Each rotor of a toy drone is geared down 4:1 from a small brushed motor. Design the motor's pinion. Heights are from the motor's front face.

- Motor shaft: plain, 1.0 mm, standing 4.5 high; a bearing nose reaches 0.5.
- Wheel: acetal, 44 teeth, module 0.3, pressure angle 20°, profile shift −0.3, from 1.7 to 3.7 high, at 8.25 centres. It floats 0.3 along its axis.
- The motor is fitted with the pinion already on it, through a 4.8 mm hole in a lip that ends 1.0 high.
- Torque up to 1.13 mN m, speed up to 38,400 rpm.
- Its height on the shaft must come right without a gauge.
- 800,000 a year.

The ratio fixes 11 teeth. At 20° anything under 17 is undercut, so the profile is shifted by +0.3, which takes most of that away. It balances the wheel's −0.3 and keeps the centres at 8.25. The tip is then 4.08 mm across and passes the 4.8 mm hole. The root is 2.73 mm, which leaves 0.89 mm of wall round the bore.

The bore is 0.95 mm for a press fit on the plain shaft, and blind. It bottoms on the shaft's end, and that sets the height. A small flare starts it straight.

The body is 4.1 mm long and overlaps the wheel at both ends, so float never uncovers a tooth. Tooth force is only 1.13/1.65 = 0.68 N. Nylon 6 carries that, runs well against acetal and gives enough to press on. It is moulded, with the pin gate in the middle of the closed end, so that the teeth fill evenly.

The part in FreeCAD (millimetres):

```python
"""Pinion. The motor's front face, from which the brief counts heights, is at z = 29.5 (MOTOR_Z)."""

import math
import FreeCAD as App
import Part
from FreeCAD import Vector

MODULE = 0.3
PINION_TEETH = 11
SHIFT = 0.3
BACKLASH = 0.05
PRESSURE_ANGLE = 20
MOTOR_SHAFT_D = 1
MOTOR_SHAFT_L = 4.5
MOTOR_Z = 29.5
PINION_GRIP = 0.05
PINION_Z = 30.6
PINION_W = 4.1


def teeth(z, count, shift):
    """An involute spur wheel with a tooth on +x."""
    angle, pitch = math.radians(PRESSURE_ANGLE), MODULE * count / 2
    base, tip, root = pitch * math.cos(angle), pitch + MODULE * (1 + shift), pitch - MODULE * (1.25 - shift)
    thick = MODULE * (math.pi / 2 + 2 * shift * math.tan(angle)) - BACKLASH / 2

    def flank(r, turn, side):
        roll = math.acos(min(base / r, 1))
        a = turn + side * (thick / 2 / pitch + math.tan(angle) - angle - math.tan(roll) + roll)
        return Vector(r * math.cos(a), r * math.sin(a), z)

    edges = []
    for k in range(count):
        turn, radii = 2 * math.pi * k / count, (root, (root + tip) / 2, tip)
        edges += [
            Part.Arc(*[flank(r, turn, -1) for r in radii]).toShape(),
            Part.LineSegment(flank(tip, turn, -1), flank(tip, turn, 1)).toShape(),
            Part.Arc(*[flank(r, turn, 1) for r in radii[::-1]]).toShape(),
            Part.LineSegment(flank(root, turn, 1), flank(root, turn + 2 * math.pi / count, -1)).toShape(),
        ]
    return Part.Face(Part.Wire(edges))


bottom = Vector(0, 0, PINION_Z)
pinion = teeth(PINION_Z, PINION_TEETH, SHIFT).extrude(Vector(0, 0, PINION_W))
pinion = pinion.cut(Part.makeCylinder((MOTOR_SHAFT_D - PINION_GRIP) / 2, MOTOR_Z + MOTOR_SHAFT_L - PINION_Z, bottom))  # bottoms on the end of the motor's plain shaft
lead_in_r = (MOTOR_SHAFT_D + 0.2) / 2
pinion = pinion.cut(Part.makeCone(lead_in_r, lead_in_r - 0.3 * math.tan(math.radians(25)), 0.3, bottom))  # lead-in

result = pinion
Part.show(result)
```
